This is the back of the hanging core in a self-rolling cat ball, and it houses the gears. Sizes are in mm from the ball's centre, with z forward and -y down. The shell leaves a sphere of radius 19.2, narrowed to 18.4 in front of z = -5.5, and has a thrust face of radius 3.8 at z = -16.1. A 5.4 hub turns on the axis behind a wheel of radius 5.6 (z -11 to -13.5). Cluster gears with wheels of the same radius stand at (6.77, -4.74), z -7.6 to -11.8, and (6.77, 2.46), z -9.3 to -13.5, on 1 mm pins ending at z = -14.7 and -15.5. A carrier disc of radius 15.28 lies at z -7.2 to -6 and must sit true to the pins; two notches in its rim, 3.44 wide and open outward from radius 13.18, fit round the screw bosses and set its angle. The front half, radius 17.2, meets it at z = 0, with 1.4 × 5 screws seated at x = ±14.9, z = 2. Ballast of radius 15.1 lies low inside. A thumb sends 50 N to the thrust face; 300,000 a year.

The gears only mesh well if the pins and the carrier share one datum, so a single ABS moulding holds them all. It pulls straight, with both pin seats and the hub's bore formed by the core side of the mould. Fully round screw bosses would start 13.2 mm from the axis and overhang the gear well, which is 13.3 at the ledge, by 0.1 mm. So their inner faces are cut back to 13.3 at the ledge, with draft, while their sides stay 3.4 apart there to fit the carrier's notches.

Walls are 1 mm, but the gear floor is 1.5 because it carries the thumb's 50 N to the rear boss. There the contact ring of 21.6 mm² sees 2.3 MPa. The hub's bore is 5.5 mm, for 0.1 mm of play. The pin seats are 1.01 mm and held to 0.03 either way, and the carrier's recess has a radius of 15.3, only 0.02 of play a side.

The first wheel reaches 13.9 mm from the axis, past the well's 13.2, so it gets its own bay and the whole well needn't grow. The screw bosses end in 1 mm high dowels that locate the front half. Two ribs on the wall keep the ballast from sliding outward.

The part in CadQuery (millimetres):

```python
"""Core rear half."""

import math
import cadquery as cq

DRAFT = 0.6  # degrees, on ribs, bosses and bores
FIT = 0.1  # play a side where mouldings run or slide
PILOT_FIT = 0.02  # play a side where they place the gears
END_FLOAT = 0.2  # of the core in the shell, each way
WALL = 1.0  # core mouldings
ROOT = 0.3  # radius of the inside corners that carry load
MODULE, PINION_TEETH, WHEEL_TEETH = 0.3, 12, 36
CENTRES = MODULE * (PINION_TEETH + WHEEL_TEETH) / 2
WHEEL_FACE, PINION_FACE, OUTPUT_FACE = 1.2, 3, 2.5  # the last stage is widest, for the jolt of a fall
END_PLAY = 0.15  # at each end of a cluster gear
LEVEL_Z, LEVEL_STEP = -7.6, 1.7  # front face of the first wheel, and from each wheel to the next
MOTOR_ANGLE, IDLER_ANGLE = -90, 20  # motor and second idler; the first closes their rhombus, its pinion 0.45 clear of the output wheel
PIN_D = 1
PIN_BOSS_D = 2.5
PINS_Z = (-14.7, -15.5, -15.3)  # their rear ends: first idler, second idler, output
PIN_PLAY = 0.01
HUB_PLAY = 0.1
HUB_R = 2.7
DRUM_R, DRUM_END_R = 17.2, 16.3  # at the joint with the front half, and at the ledge to which this half narrows
DECK_Z, PLATE = -6, 1.2  # motor carrier
LEDGE_Z = DECK_Z - PLATE
GEAR_WELL_R, GEAR_WELL_Z, GEAR_FLOOR_R, GEAR_FLOOR_Z = 13.2, -11.6, 10.3, -14
GEAR_FLOOR = 1.5  # thicker than the walls: it carries a thumb's push or a fall to the rear bearing
WHEEL_BAY_R, WHEEL_BAY_Z = 6, -9.3  # in the well's wall, for the first wheel
BEARING_R, BEARING_Z = 4, -15.9  # rear bearing boss and its thrust face
SCREW_X = 14.9
PILOT_D = 1.1
PILOT_DEPTH = 4.8
BOSS_R, DOWEL_R, DOWEL_H = 1.6, 1.3, 1  # screw bosses, whose tips locate the front half
FINGER_T = 1.1
BALLAST_FINGER_ANGLES = (232, 308)


def polar(r, angle):
    return (r * math.cos(math.radians(angle)), r * math.sin(math.radians(angle)))


MOTOR_AT = polar(CENTRES, MOTOR_ANGLE)
IDLER_AT = polar(CENTRES, IDLER_ANGLE)
IDLERS_AT = [(MOTOR_AT[0] + IDLER_AT[0], MOTOR_AT[1] + IDLER_AT[1], LEVEL_Z), (*IDLER_AT, LEVEL_Z - LEVEL_STEP)]
OUTPUT_Z = LEVEL_Z - 2 * LEVEL_STEP
CLUSTER_L = WHEEL_FACE + PINION_FACE
CARRIER_R = DRUM_END_R - WALL - PILOT_FIT
SCREWS_AT = [(SCREW_X, 0), (-SCREW_X, 0)]


def corners(*points):
    """The corners of a section nearest to the given points."""
    nearest = [cq.selectors.NearestToPointSelector((*point, 0)) for point in points]
    return sum(nearest[1:], nearest[0])


def feet(part, heights, d):
    """The circles at the given heights where bosses of about the diameter d meet their floor."""
    return part.edges().filter(
        lambda edge: edge.geomType() == "CIRCLE"
        and any(abs(edge.arcCenter().z - z) < 0.01 for z in heights)
        and abs(2 * edge.radius() - d) < 0.4
    )


def cone(bottom_r, top_r, height, foot):
    """An upright cone on the given point."""
    return cq.Solid.makeCone(bottom_r, top_r, height, cq.Vector(*foot))


def screw_bay(r, reach, height):
    """A bay, round about the screw and running out to `reach` from the axis."""
    side = math.sqrt(r**2 - (reach - SCREW_X) ** 2)
    return (
        cq.Workplane("XY", origin=(0, 0, LEDGE_Z))
        .moveTo(SCREW_X, r)
        .threePointArc((SCREW_X - r, 0), (SCREW_X, -r))
        .lineTo(reach, -r)
        .lineTo(reach, -side)
        .threePointArc((SCREW_X + r, 0), (reach, side))
        .lineTo(reach, r)
        .close()
        .extrude(height, taper=DRAFT)
    )


bore, floor, thrust = HUB_R + HUB_PLAY / 2, GEAR_FLOOR_Z - GEAR_FLOOR, OUTPUT_Z - OUTPUT_FACE - END_FLOAT
wheel_bay, bay_depth = IDLERS_AT[0][:2], LEDGE_Z - WHEEL_BAY_Z

outside = (
    cq.Sketch()
    .polygon([
        (0, BEARING_Z), (BEARING_R, BEARING_Z), (BEARING_R + 0.05, floor), (GEAR_FLOOR_R + 0.1, floor), (GEAR_WELL_R + WALL, GEAR_WELL_Z - 0.55),
        (GEAR_WELL_R + WALL + 0.1, LEDGE_Z - WALL), (DRUM_END_R, LEDGE_Z - WALL), (DRUM_R - 0.02, -WALL), (DRUM_R, 0), (0, 0), (0, BEARING_Z),
    ])
    .vertices(corners((BEARING_R, floor), (GEAR_WELL_R + WALL, LEDGE_Z - WALL)))
    .fillet(ROOT - 0.05)
    .reset()
    .vertices(corners((GEAR_WELL_R + WALL, GEAR_WELL_Z), (GEAR_FLOOR_R, floor), (DRUM_END_R, LEDGE_Z - WALL)))
    .fillet(WALL)
    .reset()
)
half = cq.Workplane("XZ").placeSketch(outside).revolve(360, (0, 0, 0), (0, 1, 0))
half = half.union(cone(WHEEL_BAY_R + WALL, WHEEL_BAY_R + WALL + 0.1, bay_depth + WALL, (*wheel_bay, WHEEL_BAY_Z - WALL)))

room = (
    cq.Sketch()
    .polygon([
        (0, 0), (0, BEARING_Z), (bore, BEARING_Z), (bore + 0.02, thrust - 0.3), (bore + 0.3, thrust), (BEARING_R, thrust), (BEARING_R + 0.05, GEAR_FLOOR_Z),
        (GEAR_FLOOR_R, GEAR_FLOOR_Z), (GEAR_WELL_R, GEAR_WELL_Z), (GEAR_WELL_R + 0.1, LEDGE_Z), (DRUM_END_R - WALL, LEDGE_Z),
        (DRUM_END_R - WALL + 0.01, DECK_Z), (DRUM_R - WALL, 0), (0, 0),
    ])  # a close pilot for the carrier, with the taper as its lead-in
    .vertices(corners((DRUM_END_R - WALL, LEDGE_Z), (BEARING_R, GEAR_FLOOR_Z)))
    .fillet(ROOT - 0.05)
    .reset()
    .vertices(corners((GEAR_WELL_R, GEAR_WELL_Z), (GEAR_FLOOR_R, GEAR_FLOOR_Z)))
    .fillet(2 * ROOT)
    .reset()
)
half = half.cut(cq.Workplane("XZ").placeSketch(room).revolve(360, (0, 0, 0), (0, 1, 0)))
half = half.cut(cone(WHEEL_BAY_R, WHEEL_BAY_R + 0.05, bay_depth, (*wheel_bay, WHEEL_BAY_Z)))

rib = CARRIER_R + FIT / 2
finger = (
    cq.Workplane("XZ")
    .polyline([(rib, DECK_Z), (DRUM_END_R - WALL / 2, DECK_Z), (DRUM_R - WALL / 2, 0), (rib + 0.4, 0), (rib + 0.05, -0.6)])
    .close()
    .extrude(FINGER_T / 2, both=True)
)
for angle in BALLAST_FINGER_ANGLES:  # two ribs keep the ballast from sliding outward
    half = half.union(finger.rotate((0, 0, 0), (0, 0, 1), angle))

bay = screw_bay(BOSS_R + 0.1, DRUM_END_R - 0.1, -LEDGE_Z)
half = half.union(bay).union(bay.rotate((0, 0, 0), (0, 0, 1), 180))
# cuts the bosses back to the gear well's edge, so that they don't overhang it
half = half.cut(cone(GEAR_WELL_R + 0.1, GEAR_WELL_R + 0.18, -LEDGE_Z, (0, 0, LEDGE_Z)))
for x, y in SCREWS_AT:
    half = half.union(cone(DOWEL_R, DOWEL_R - 0.1, DOWEL_H, (x, y, 0)))
half = (
    half.copyWorkplane(cq.Workplane("XY", origin=(0, 0, DOWEL_H)))
    .pushPoints(SCREWS_AT)
    .hole(PILOT_D, PILOT_DEPTH)
)

for (x, y, z), pin_z in zip(IDLERS_AT, PINS_Z):  # a boss behind each cluster gear, with the seat of its pin
    top = z - CLUSTER_L - END_PLAY
    half = half.union(cone(PIN_BOSS_D / 2 + 0.03, PIN_BOSS_D / 2, top - GEAR_FLOOR_Z, (x, y, GEAR_FLOOR_Z)))
    half = half.union(cone(PIN_BOSS_D / 2, PIN_BOSS_D / 2 + 0.1, GEAR_FLOOR_Z - pin_z + 0.8, (x, y, pin_z - 0.8)))
    half = (
        half.copyWorkplane(cq.Workplane("XY", origin=(0, 0, top)))
        .pushPoints([(x, y)])
        .cskHole(PIN_D + PIN_PLAY, PIN_D + 0.4, 90, top - pin_z)
    )
half = feet(half, (GEAR_FLOOR_Z, floor), PIN_BOSS_D).fillet(ROOT)

result = half
```
